Two of these stop a press ram from turning, so the need is 600 a year. Each sits on the ram's carriage and slides in a straight slot of a steel tube.

Measured from the ram's axis, the carriage seat has its floor at 44.6 mm. It is 14 wide and 40 long with round ends, and offers two M5 threads 16 mm apart along the travel. The tube's bore is 100.2 mm; its slot is 14.2 wide with a flat floor at 54 mm.

The pair shares up to 131 N m while sliding at up to 150 mm/s over about 206 mm, greased. The ram may turn 0.5 degrees in all. Nothing may scratch the slot's floor.

Bronze on steel slides well with little grease, and the key wears before the tube does. I mill it from phosphor bronze, both flanks in one pass, so they are parallel.

At 13.95 mm wide it has 0.25 mm of play in the slot, which lets the ram turn about 0.3 degrees. At 9 mm high it stays 0.4 mm off the slot's floor. Each key takes 131 / (2 × 0.0514) = 1,270 N on a flank of about 26 x 3.5 mm, or 14 MPa.

The round ends follow the seat. Counterbores 5.3 mm deep put the M5 heads 0.3 mm below the top, and the top edges have a 0.5 mm chamfer.

The model, in CadQuery:

```python
"""Guide key. Its underside, z = 0, lies on the seat's floor, 44.6 mm from the ram's axis; Z points outward and X along the travel."""

import cadquery as cq

FIT = 0.05  # play in the seat, taken once off the width and twice off the length
EDGE = 0.5  # lead-in chamfer
CLEAR = {3: 3.4, 5: 5.5, 6: 6.6, 8: 9, 10: 11}
KEY_W = 14
KEY_H = 9  # DIN 6885, 14 x 9
GUIDE_KEY_L = 40
KEY_SCREW_PITCH = 16
KEY_COUNTERBORE_D, KEY_COUNTERBORE = 9.5, 5.3
KEY_SCREWS = (-KEY_SCREW_PITCH / 2, KEY_SCREW_PITCH / 2)

key = (
    cq.Workplane("XY")
    .slot2D(GUIDE_KEY_L - 2 * FIT, KEY_W - FIT)
    .extrude(KEY_H)
    .faces(">Z")
    .edges()
    .chamfer(EDGE)
    .faces(">Z")
    .workplane(origin=(0, 0, KEY_H))
    .pushPoints([(s, 0) for s in KEY_SCREWS])
    .cboreHole(CLEAR[5], KEY_COUNTERBORE_D, KEY_COUNTERBORE)
)

result = key
```
